- One of two identical landing legs under a 14 kg drone, each with two feet; it also carries half of a 2.5 kg payload.
- Datum: x from the centreline, z up from the floor.
- Body: flat belly at z 125, with a threaded plate inside it. Four M4 screws come from below, 84 mm apart across and 14 mm fore and aft.
- Payload tray: 70 mm wide and 90 mm deep, hangs under the leg on two M4 screws at x ±27. They go in from below and must not reach the batteries above the front leg or the power board above the rear one.
- A socket 10 mm across passes down through the middle of the rear leg, flush with its underside.
- Touchdown: 103 N up on each foot. A propeller blade hangs 7.5 mm above the floor, so the leg may sink 7 mm at most.
- Level mat, outdoors, -20 to 45 °C.
- 240 a year.

A leg that springs a little and needs no joints can be one strip. I cut it from 5 mm 7075-T6, 28 mm wide, and bend it four times. The inside radius is 30 mm, six times the thickness, because this alloy cracks in tight bends.

The weakest section is at the socket's hole, which leaves 17.5 mm: 103 N × 117 mm / 73 mm³ = 165 MPa, about a third of yield. With the flex between the screws, the foot sinks about 6 mm, within the 7 allowed.

The feet stand 318 mm apart. The underside lies at z 120, so the tray clears the floor by 30 mm.

The payload's M4 threads are cut in the strip itself. Its 5 mm give seven turns, and a screw that is too long stops on the plate above. A 10.5 mm hole in the middle passes the socket, so front and rear legs are the same piece. Edges are chamfered 0.4 mm and the feet's corners rounded to 5 mm.

The part in FreeCAD (millimetres):

```python
"""Landing bow."""

import math
import FreeCAD as App
import Part
from FreeCAD import Vector

CLEAR = {2.2: 2.5, 2.5: 2.9, 3: 3.4, 4: 4.5, 10: 10.5}  # clearance holes by screw size
BELLY_Z = 125
BOW_W = 28
BOW_T = 5
BOW_R = 30
BOW_FLAT, BOW_FOOT_X, BOW_KNEE_Z = 60, 159, 21  # on the middle of the strip
BOW_FOOT_R = 5
BOW_EDGE = 0.4  # chamfer all round both faces of the strip
BOW_SCREWS = (84, 14)
PAYLOAD_SCREWS = 54  # two M4 threads in each bow for the payload; the plate inside the belly is closed over them, and keeps a long screw from the batteries and the power board
PAYLOAD_SOCKET_D = 10


def sin(degrees):
    return math.sin(math.radians(degrees))


def cos(degrees):
    return math.cos(math.radians(degrees))


def grid(width, length):
    return [(a * width / 2, b * length / 2) for b in (-1, 1) for a in (1, -1)]


def ring(radius, count, start=0):
    return [(radius * cos(start + 360 * k / count), radius * sin(start + 360 * k / count)) for k in range(count)]


def bow_line():
    """The middle of a bow's strip, from foot to foot, as (x, z)."""
    half = [(BOW_FLAT, BELLY_Z - BOW_T / 2), (BOW_FOOT_X, BOW_KNEE_Z), (BOW_FOOT_X, 0)]
    return [(-x, z) for x, z in half[::-1]] + half


def bow_side(offset):
    """The edges of the bow's outline at this offset outward from its middle, from foot to foot."""
    line = [Vector(x, -BOW_W / 2, z) for x, z in bow_line()]
    radius = BOW_R + BOW_T / 2
    edges = []
    last = line[0] + Vector(-offset, 0, 0)
    for before, corner, after in zip(line, line[1:], line[2:]):
        back = (before - corner).normalize()
        ahead = (after - corner).normalize()
        half = back.getAngle(ahead) / 2
        inward = (back + ahead).normalize()
        centre = corner + inward * (radius / math.sin(half))
        tangent = radius / math.tan(half)
        scale = (radius + offset) / radius
        start = centre + (corner + back * tangent - centre) * scale
        middle = centre - inward * (radius + offset)
        end = centre + (corner + ahead * tangent - centre) * scale
        edges.append(Part.makeLine(last, start))
        edges.append(Part.Arc(start, middle, end).toShape())
        last = end
    edges.append(Part.makeLine(last, line[-1] + Vector(offset, 0, 0)))
    return edges


def hole(x, y, diameter):
    return Part.makeCylinder(diameter / 2, BELLY_Z + 1, Vector(x, y, 0))


left_foot, right_foot = [
    Part.makeLine(
        Vector(side * (BOW_FOOT_X - BOW_T / 2), -BOW_W / 2, 0),
        Vector(side * (BOW_FOOT_X + BOW_T / 2), -BOW_W / 2, 0),
    )
    for side in (-1, 1)
]
outline = Part.Wire(bow_side(BOW_T / 2) + [right_foot] + bow_side(-BOW_T / 2)[::-1] + [left_foot])
bow = Part.Face(outline).extrude(Vector(0, BOW_W, 0))

foot_corners = [
    e for e in bow.Edges
    if abs(e.CenterOfMass.z) < 0.01 and abs(e.CenterOfMass.y) > BOW_W / 2 - 0.01
]
bow = bow.makeFillet(BOW_FOOT_R, foot_corners)

flat_edges = [
    e for e in bow.Edges
    if abs(e.CenterOfMass.x) < 0.01 and abs(e.CenterOfMass.y) > BOW_W / 2 - 0.01
]
bow = bow.makeChamfer(BOW_EDGE, flat_edges)  # it runs on along the legs and round the feet

holes = [hole(0, 0, CLEAR[PAYLOAD_SOCKET_D])]
holes += [hole(x, y, CLEAR[4]) for x, y in grid(*BOW_SCREWS)]
holes += [hole(x, y, 4) for x, y in ring(PAYLOAD_SCREWS / 2, 2)]
bow = bow.cut(Part.makeCompound(holes))

result = bow
Part.show(result)
```
